- Holds two levers apart on the middle pole shaft of a circuit breaker, so that each stays in line with its own rod.
- The shaft carries a hexagon 34 mm across flats, its corners turned off to 38 mm. The spacer slides over it.
- Datum: front face of the first lever. The second lever's rear face must stand 35 mm in front of it. Both hubs are 70 mm across.
- An M12 bolt in the shaft's end clamps levers and spacer together. The hexagon carries the torque, so the spacer sees only this clamping.
- The fork of a rod passes 42 mm from the shaft axis; stay within 80 mm diameter.
- Inside a covered beam outdoors, damp, -25 to +40 °C.
- 300 a year.

Only the length matters to the linkage: 35 mm between two parallel faces. A plain sleeve gives that, turned and faced from bar. It carries no torque, so free-cutting steel 11SMnPb30 is strong enough and machines quickly. Zinc plating protects it in the damp beam.

The bore is round, 38.5 mm, and slips over the hexagon's 38 mm corners with 0.25 mm all round. A hexagonal bore would need broaching and do nothing more.

The outside is 50 mm. This leaves a wall of 5.75 mm and about 800 mm² of face on each lever's hub. The passing fork still has 42 - 25 = 17 mm of room.

The part in CadQuery (millimetres):

```python
"""Lever spacer."""

from math import cos, radians
import cadquery as cq

HEX_ROOT = 1
LEVER_T = 20
OUTER_HEX = 34
COUPLING_AT, DRIVE_AT = 85, 140


def over_corners(flats):
    return round(flats / cos(radians(30)) - 0.9 * HEX_ROOT)


inside = over_corners(OUTER_HEX) + 0.5
outside = 50
length = DRIVE_AT - COUPLING_AT - LEVER_T

result = cq.Workplane("XY").circle(outside / 2).circle(inside / 2).extrude(length)
```
